This rib stands inside a drone's wing, 270 mm from the centreline, about 150 mm from the ribs on either side. It keeps the skins in shape and passes their air load, about 24 N in a 3 g turn, to the spars.

All sizes are in millimetres, y aft from the main spar's axis, z up from the chord line.
- Wing section: chord 288, leading edge at y −87, at most 27.5 above the line and 9.2 below. The skins are 0.7 thick.
- Main spar, 22 across, at z 5.5; rear spar, 10 across, at y 120 and the same height.
- Seven stringers, 3 deep and 1 thick, on each skin: the first at 13% of the chord, the others every 11.2% behind it.
- Leads run along the wing between y 30 and y 65, at about z 9.
- Keep clear of the nose tape (first 8) and the tail strip (24 wide, ending 1 ahead of the trailing edge).

Left and right wings take one each, so 300 a year. Weight matters more than strength.

With 24 N to carry, the rib is sized by handling and gluing, not by load. I cut it by laser from 3 mm aircraft plywood, which gives the skins a bonding edge and stands upright on the spar while the glue sets.

Two long holes with round ends take out weight. The front one is about 44 × 15 mm. The rear one is 58 mm long and about 18 mm high, from y 18 to 76, so the leads pass through it. Both stay at least 5.8 mm from the main spar's hole, and keep about 3 mm of wood beside the deepest stringer notch.

The spar holes have 0.3 mm of play for glue. Below the main spar only 2 mm of wood remains, since the wing's flat underside lies close there. The skin backs it up.

The model, in CadQuery:

```python
"""Inner rib. The part's x runs aft and its y up: the brief's y and z, from the same origin. Its thickness lies along z."""

import math
import cadquery as cq

BOND = 0.12  # glue line
ROUGH_FIT = 0.3  # play in a sintered or laser-cut hole
PLY = 3
TAB_PLAY = ROUGH_FIT
ROOT_ROW, TIP_ROW = (100, 300, 28.5), (1360, 216, 18.5)  # station, chord, height above the chord plane
WING_BELOW, WING_EDGE, SPAR_AT = 8.5, 0.9, 0.3
WING_SKIN = 0.7
STRINGER, STRINGER_AT = (3, 1), [0.13 + 0.112 * k for k in range(7)]  # carbon strips on edge, at these shares of the chord
NOSE_TAPE = (8, 0.3)
EDGE_STRIP = (24, 7.3, 0.3)
SPAR_Z, REAR_SPAR_Y = 5.5, 120
SPAR = (22, 20)
REAR_SPAR = (10, 8)
RIB_X = 270  # inner face


def between(first, last, at):
    """The row at a station between two rows that begin with their stations."""
    return [a + (b - a) * (at - first[0]) / (last[0] - first[0]) for a, b in zip(first[1:], last[1:])]


def foil_point(row, t, side, inset=0.0):
    """A point at t squared of the chord. The wing's section is close to Clark Y."""
    front, chord, above, below, edge = row

    def at(t):
        u = t * t
        height = below / (0.233 + 0.53 * u) if side < 0 else above * (2.42 + 0.5 * u)
        return cq.Vector(front + chord * u, side * (t * (1 - u) * height + edge * u))

    way = (at(t + 1e-4) - at(t - 1e-4)).normalized()
    return at(t) + cq.Vector(way.y, -way.x) * (side * inset)


def foil_t(row, y):
    return math.sqrt((y - row[0]) / row[1])


def foil_height(row, y, side, inset=0.0):
    return foil_point(row, foil_t(row, y), side, inset).y


def wing_row(x):
    chord, above = between(ROOT_ROW, TIP_ROW, x)
    return -SPAR_AT * chord, chord, above, WING_BELOW, WING_EDGE


def trailing(row):
    return row[0] + row[1]


WING_ROOM = WING_SKIN + BOND


def stringer_point(x, share, side, depth=0.0):
    return foil_point(wing_row(x), math.sqrt(share), side, WING_ROOM + depth)


def stringer_notch(x, share, side):
    """In the section at x: from a stringer's inner edge out through the skin."""
    a, b = (stringer_point(x, share, side, depth) for depth in (STRINGER[0] + 0.15, -2))
    return (
        cq.Workplane(cq.Plane((a + b) * 0.5, b - a, (0, 0, 1)))
        .rect((b - a).Length, STRINGER[1] + TAB_PLAY)
        .extrude(PLY)
    )


row = wing_row(RIB_X + PLY)
back = trailing(row) - EDGE_STRIP[0] - 1.3

# the section, cut square at back
last = foil_t(row, back - 0.15)
top_skin, bottom_skin = ([foil_point(row, last * k / 16, side, WING_ROOM) for k in range(17)] for side in (1, -1))
plate = (
    cq.Workplane("XY")
    .spline(top_skin, parameters=list(range(17)))
    .lineTo(bottom_skin[-1].x, bottom_skin[-1].y)
    .spline(bottom_skin[::-1], parameters=list(range(17)))
    .close()
    .extrude(PLY)
)

plate = plate.cut(cq.Workplane("XY").center(row[0], 0).rect(2 * (NOSE_TAPE[0] + 0.3), 40).extrude(PLY))

for side in (1, -1):
    for share in STRINGER_AT:
        plate = plate.cut(stringer_notch(RIB_X + PLY / 2, share, side))

# spars
plate = plate.cut(cq.Workplane("XY").center(0, SPAR_Z).circle((SPAR[0] + ROUGH_FIT) / 2).extrude(PLY))
plate = plate.cut(cq.Workplane("XY").center(REAR_SPAR_Y, SPAR_Z).circle((REAR_SPAR[0] + ROUGH_FIT) / 2).extrude(PLY))

# lightening holes, which also pass the leads
for front, rear in ((row[0] * 0.7, -17), (18, 76)):
    top = min(foil_height(row, y, 1, 6.5) for y in (front + 4, rear - 4))
    bottom = max(foil_height(row, y, -1, 6.5) for y in (front + 4, rear - 4))
    plate = plate.cut(
        cq.Workplane("XY")
        .center((front + rear) / 2, (top + bottom) / 2)
        .slot2D(rear - front, round(top - bottom))
        .extrude(PLY)
    )

result = plate
```
